- Keeps solder drops and flux off the rails and belt under a soldering robot's moving table. The cover stays still.
- Datum: deck top, on the unit's centre line.
- It is held at both ends by blocks 96 mm wide and 25 mm high. Their outer faces are 505 mm apart, each with M4 threads 41 mm either side of centre and 15 mm up.
- A moving saddle passes around it. Inside, the saddle is 101 mm wide and 26 mm high. It passes beneath the cover's long edges at 12 mm height and rises again 57 mm from centre. The table's underside runs at 31 mm.
- A fixed stop inside reaches 26 mm height.
- A hand may press on the middle with 100 N without the cover touching anything that moves.
- 1,200 a year.

The saddle leaves a slot 5 mm high above its bridge and 6.5 mm wide at each side. Sheet is the natural answer: 1.5 mm steel, laser-cut, folded and powder coated, which hot solder does not burn through.

The top lies at 29 mm, leaving 1.5 mm beneath and 2 mm to the table. The long skirts stop at 14 mm, 2 mm above the saddle. The ends have no saddle to clear, so they reach down to 2.5 mm and close the box.

The skirts also carry the span. With them the section has about 2,460 mm⁴, so 100 N at mid-length bends it 100 × 505³ / (48 × 210,000 × 2,460) = 0.5 mm. That leaves 1 mm for local dishing. A flat strip would sag onto the saddle.

Once the table is off, four screws in the ends release it.

The model, in FreeCAD:

```python
"""Y cover. The origin is on the deck's top and the unit's centre line, 238.5 behind the front block's outer face; +Y is rearward."""

import math

import FreeCAD as App
import Part
from FreeCAD import Vector


def pair(half, middle=0):
    return middle - half, middle + half


CLEAR = {3: 3.4, 4: 4.5, 5: 5.5, 6: 6.6, 8: 9}
PANEL = 1.5
COVER_W, COVER_Y, COVER_H, SKIRT_Z, COVER_SCREW_X, COVER_SCREW_Z = 106, (-240, 268), 29, 14, pair(41), 15


def folded(axis, ends, foot, span, t=PANEL):
    """Sheet bent down at both ends, extruded over a span of x or y; its inner bend radius is t."""
    (low, high), (start, stop) = ends, span
    radius = 2 * t
    a, b, c = low + radius, high - radius, COVER_H - radius

    def point(u, z):
        return Vector(start, u, z) if axis == "x" else Vector(u, start, z)

    def line(p, q):
        return Part.LineSegment(point(*p), point(*q)).toShape()

    def arc(u, r, side):
        """Quarter bend about (u, c), from its upright to the top."""
        k = r * math.sqrt(0.5)
        return Part.Arc(point(u + side * r, c), point(u + side * k, c + k), point(u, c + r)).toShape()

    wire = Part.Wire([
        line((low, foot), (low, c)),
        arc(a, radius, -1),
        line((a, COVER_H), (b, COVER_H)),
        arc(b, radius, 1),
        line((high, c), (high, foot)),
        line((high, foot), (high - t, foot)),
        line((high - t, foot), (high - t, c)),
        arc(b, t, 1),
        line((b, COVER_H - t), (a, COVER_H - t)),
        arc(a, t, -1),
        line((low + t, c), (low + t, foot)),
        line((low + t, foot), (low, foot)),
    ])
    length = stop - start
    return Part.Face(wire).extrude(Vector(length, 0, 0) if axis == "x" else Vector(0, length, 0))


half, (front, rear), bend = COVER_W / 2, COVER_Y, 2 * PANEL
cover = folded("y", pair(half), SKIRT_Z, (front + bend, rear - bend))
cover = cover.fuse(folded("x", (front, rear), 2.5, pair(half - bend))).removeSplitter()
for x in COVER_SCREW_X:
    cover = cover.cut(Part.makeCylinder(CLEAR[4] / 2, rear - front, Vector(x, front, COVER_SCREW_Z), Vector(0, 1, 0)))

result = cover
Part.show(result)
```
